This part closes the rear of a small servo motor and carries the rear bearing and the encoder. Datum: the motor tube's rear face; places across are from the shaft axis, seen from the shaft's end.

- Tube: 60 mm square with 9.5 mm corner channels, bore 54 H7, M3 threads 9 deep at (16.5, 26) and its quarter-turns.
- Room in the tube: the full bore to 4 mm deep, then 34 mm diameter to 9.6 mm.
- Bearing: 28 mm outside, 8 wide, rear face 2.5 mm behind the datum, outer ring bonded in its seat with retaining compound. It locates the rotor: 172 N rearward, 53 N forward, 92 N radial.
- Encoder: flat seat 4.5 mm behind the datum, pilot 24 x 1.5 mm, M2.5 screws at (±23.7, 0) reaching 5 mm in.
- Rear cover: M3 screws at (-16.5, 26) and its quarter-turns, reaching 4 mm in.

IP65 at the tube, 95 °C, 50,000 a year.

Bearing, tube and encoder must share one axis. I die-cast the bracket in A380 with 0.5 mm of stock, then turn spigot, bearing seat and encoder register in one chucking.

The register is 24 mm and the seat 28 mm, which leaves a shoulder 2 mm thick behind the outer ring. The 172 N press on it with 172/163 = 1.1 MPa. Forward thrust goes into the bond, at 53/704 = 0.08 MPa, and should that let go, into a circlip groove, 29.4 mm across, right at the bearing's front face. With a 2.1 mm land beyond it, the boss ends 8.9 mm deep, inside the 9.6 mm allowed.

The spigot is 3.5 mm long, with a groove 0.8 mm deep for a 1 mm O-ring. Between boss and spigot the metal is cored out to a 3 mm web with four ribs. That is too thin for the encoder's screws, so two small bosses lengthen their threads to 6.5 mm. The cover's screws find 4.5 mm of metal in the lobes.

CAD program (FreeCAD, mm):

```python
"""Rear bracket."""

import math
import FreeCAD as App
import Part
from FreeCAD import Vector

FRAME = 60
CHANNEL, CHANNEL_R, LOBE_R = 9.5, 5, 2  # corner channels, for the mounting screws and their key
LOBE_SCREW = (16.5, 26)  # a screw in each lobe: the body's in four of them, the cover's in the others
M3_CLEAR = 3.4
LEAD_IN = 0.4
CAST_STOCK = 0.5  # on the machined faces of die castings
CAST_DRAFT = 1.5
CORE_DRAFT = 3
FLANGE_T = 7.5
SPIGOT_L, SPIGOT_PLAY, SPIGOT_WALL = 3.5, 0.02, 2.7
GROOVE_DEPTH = 0.8
GROOVE_W = 1.4
GROOVE_AT = 0.8
RIB_T, RIBS, RIB_R, ROOT_R = 2, 4, 0.7, 0.6
HOUSING_L = 85.5
REAR_SEAT = 54
BRACKET_T = 4.5
BRACKET_WEB, BEARING_WALL = 3, 2
REAR_BOSS_D, REGISTER_D = 33, 24
CLIP_GROOVE_D = 29.4
CLIP_GROOVE_W = 1.3
CLIP_LAND = 2.1
REAR_BEARING = (12, 28, 8, 17.1)  # 6001
BOND_PLAY = 0.02
BASE_SCREW_R = 23.7
HOUSING_REAR_X = -FLANGE_T - HOUSING_L
BRACKET_REAR_X = HOUSING_REAR_X - BRACKET_T
REAR_BEARING_X = BRACKET_REAR_X + BEARING_WALL
CLIP_Z = REAR_BEARING_X - HOUSING_REAR_X + REAR_BEARING[2]
REAR_BOSS_L = CLIP_Z + CLIP_GROOVE_W + CLIP_LAND
Z_AXIS = Vector(0, 0, 1)


def tan(degrees):
    return math.tan(math.radians(degrees))


def polar(radius, degrees):
    return radius * math.cos(math.radians(degrees)), radius * math.sin(math.radians(degrees))


def turned(point, degrees):
    c, s = polar(1, degrees)
    return point[0] * c - point[1] * s, point[0] * s + point[1] * c


def pinwheel(point):
    return [turned(point, 90 * k) for k in range(4)]


BODY_SCREWS = pinwheel(LOBE_SCREW)
COVER_SCREWS = pinwheel((-LOBE_SCREW[0], LOBE_SCREW[1]))
BASE_SCREWS = [(BASE_SCREW_R, 0), (-BASE_SCREW_R, 0)]


def round_piece(*corners):
    """A round piece, from the (radius, z) corners of half its section."""
    points = [Vector(radius, 0, z) for radius, z in corners]
    section = Part.Face(Part.makePolygon(points + points[:1]))
    return section.revolve(Vector(0, 0, 0), Z_AXIS, 360)


def body_outline(z, inset):
    """The square with a channel in each corner, drawn in by the inset."""
    side = FRAME / 2 - inset
    wall = FRAME / 2 - CHANNEL - inset
    far, near = FRAME / 2 - LOBE_R, FRAME / 2 - CHANNEL - LOBE_R  # centre of a lobe's corner
    channel = FRAME / 2 - CHANNEL + CHANNEL_R  # centre of the channel's round
    lobe_mid = polar(LOBE_R - inset, 45)[0]
    channel_mid = channel - polar(CHANNEL_R + inset, 45)[0]
    edges = []
    for k in range(4):
        def at(x, y):
            return Vector(*turned((x, y), 90 * k), z)

        edges += [
            Part.LineSegment(at(side, -near), at(side, near)).toShape(),
            Part.Arc(at(side, near), at(far + lobe_mid, near + lobe_mid), at(far, wall)).toShape(),
            Part.LineSegment(at(far, wall), at(channel, wall)).toShape(),
            Part.Arc(at(channel, wall), at(channel_mid, channel_mid), at(wall, channel)).toShape(),
            Part.LineSegment(at(wall, channel), at(wall, far)).toShape(),
            Part.Arc(at(wall, far), at(near + lobe_mid, far + lobe_mid), at(near, side)).toShape(),
        ]
    return Part.Wire(edges)


def spigot_corners(seat, z, way):
    """The turned spigot that centres an end shield in the housing: from its root at z, with an O-ring groove and a lead-in."""
    r = (seat - SPIGOT_PLAY) / 2
    floor = seat / 2 - GROOVE_DEPTH
    steps = [(r, 0), (r, GROOVE_AT), (floor, GROOVE_AT), (floor, GROOVE_AT + GROOVE_W), (r, GROOVE_AT + GROOVE_W), (r, SPIGOT_L - LEAD_IN), (r - LEAD_IN, SPIGOT_L)]
    return [(radius, z + way * along) for radius, along in steps]


def trough_room(inner, outer, floor, top):
    """The cored room between a bearing boss and a spigot, with draft and round corners."""
    lean = abs(top - floor) * tan(CORE_DRAFT)
    room = round_piece((inner, top), (inner + lean, floor), (outer - lean, floor), (outer, top))
    return room.makeFillet(1, [e for e in room.Edges if e.BoundBox.ZMax < floor + 0.01])


def rib(start, length, z, height):
    """A rib along x that narrows upward by the core's draft, with a rounded top."""
    foot = (RIB_T + 0.3) / 2
    crest = foot - height * tan(CORE_DRAFT)
    points = [Vector(start, -foot, z), Vector(start, foot, z), Vector(start, crest, z + height), Vector(start, -crest, z + height)]
    bar = Part.Face(Part.makePolygon(points + points[:1])).extrude(Vector(length, 0, 0))
    top_edges = [e for e in bar.Edges if e.BoundBox.ZMin > z + height - 0.01 and e.BoundBox.XLength > length / 2]
    return bar.makeFillet(RIB_R, top_edges)


def bracket_casting():
    """As it leaves the die, which parts at the face toward the housing."""
    s, floor, spigot_bore = CAST_STOCK, BRACKET_WEB - BRACKET_T, REAR_SEAT / 2 - SPIGOT_WALL
    shoulder, seat = BEARING_WALL - BRACKET_T + s, REAR_BEARING[1] / 2 - s
    middle = (REAR_BOSS_D / 2 + spigot_bore) / 2

    casting = Part.makeLoft([body_outline(-BRACKET_T - s, (BRACKET_T + 2 * s) * tan(CAST_DRAFT)), body_outline(s, 0)], True, True)
    casting = casting.fuse(round_piece((0, 0), (REAR_SEAT / 2 + s + 0.1, 0), (REAR_SEAT / 2 + s - 0.1, SPIGOT_L + s), (REAR_BOSS_D / 2, SPIGOT_L + s),
                                       (REAR_BOSS_D / 2 - 0.2, REAR_BOSS_L + s), (0, REAR_BOSS_L + s))).removeSplitter()
    spigot_root = [e for e in casting.Edges if (e.CenterOfMass - Vector(0, 0, s)).Length < 0.01]
    casting = casting.makeFillet(ROOT_R, spigot_root)
    casting = casting.cut(trough_room(REAR_BOSS_D / 2, spigot_bore, floor, SPIGOT_L + s))

    # ribs
    length = spigot_bore - REAR_BOSS_D / 2 + 2
    bar = rib(middle - length / 2, length, floor - 0.5, 1.5 - floor)
    casting = casting.fuse([bar.rotated(Vector(0, 0, 0), Z_AXIS, 45 + 360 / RIBS * k) for k in range(RIBS)]).removeSplitter()

    def at_rib_root(edge):
        """Where a rib meets the floor or the walls of the trough, not the edges along its top."""
        centre = edge.CenterOfMass
        across, along = sorted(abs(c) for c in turned((centre.x, centre.y), 45))
        in_trough = across < RIB_T and REAR_BOSS_D / 2 - 1 < along < REAR_SEAT / 2
        return in_trough and (centre.z < floor + 0.01 or abs(along - middle) > 1)

    casting = casting.makeFillet(ROOT_R, [e for e in casting.Edges if at_rib_root(e)])

    # bosses for the encoder's screws
    casting = casting.fuse([Part.makeCone(2.9, 2.7, 0.5 - floor + 2, Vector(x, y, floor - 0.5)) for x, y in BASE_SCREWS]).removeSplitter()
    return casting.cut(round_piece((0, REAR_BOSS_L + s), (seat + 0.25, REAR_BOSS_L + s), (seat - 0.3, shoulder), (REGISTER_D / 2 - s, shoulder),
                                   (REGISTER_D / 2 - s - 0.2, -BRACKET_T - s), (0, -BRACKET_T - s)))


def rear_seat_corners():
    seat, shoulder, register = (REAR_BEARING[1] + BOND_PLAY) / 2, BEARING_WALL - BRACKET_T, REGISTER_D / 2
    return [(seat + LEAD_IN, REAR_BOSS_L), (seat, REAR_BOSS_L - LEAD_IN), (seat, shoulder), (register, shoulder), (register, LEAD_IN - BRACKET_T), (register + LEAD_IN, -BRACKET_T)]


trough = REAR_SEAT / 2 - SPIGOT_WALL - 1
bracket = bracket_casting()
# face, spigot, bearing seat, the encoder's register and the rear face
bracket = bracket.cut(round_piece((0, REAR_BOSS_L + 1), (FRAME, REAR_BOSS_L + 1), (FRAME, 0), *spigot_corners(REAR_SEAT, 0, 1), (trough, SPIGOT_L), (trough, REAR_BOSS_L),
                                  *rear_seat_corners(), (FRAME, -BRACKET_T), (FRAME, -BRACKET_T - 1), (0, -BRACKET_T - 1)))
bracket = bracket.cut(Part.makeCylinder(CLIP_GROOVE_D / 2, CLIP_GROOVE_W, Vector(0, 0, CLIP_Z)))
holes = []
for places, d in ((BODY_SCREWS, M3_CLEAR), (COVER_SCREWS, 3), (BASE_SCREWS, 2.5)):
    for x, y in places:
        holes.append(Part.makeCylinder(d / 2, BRACKET_T + REAR_BOSS_L + 2, Vector(x, y, -BRACKET_T - 1)))
bracket = bracket.cut(holes)

result = bracket.removeSplitter()
Part.show(result)
```
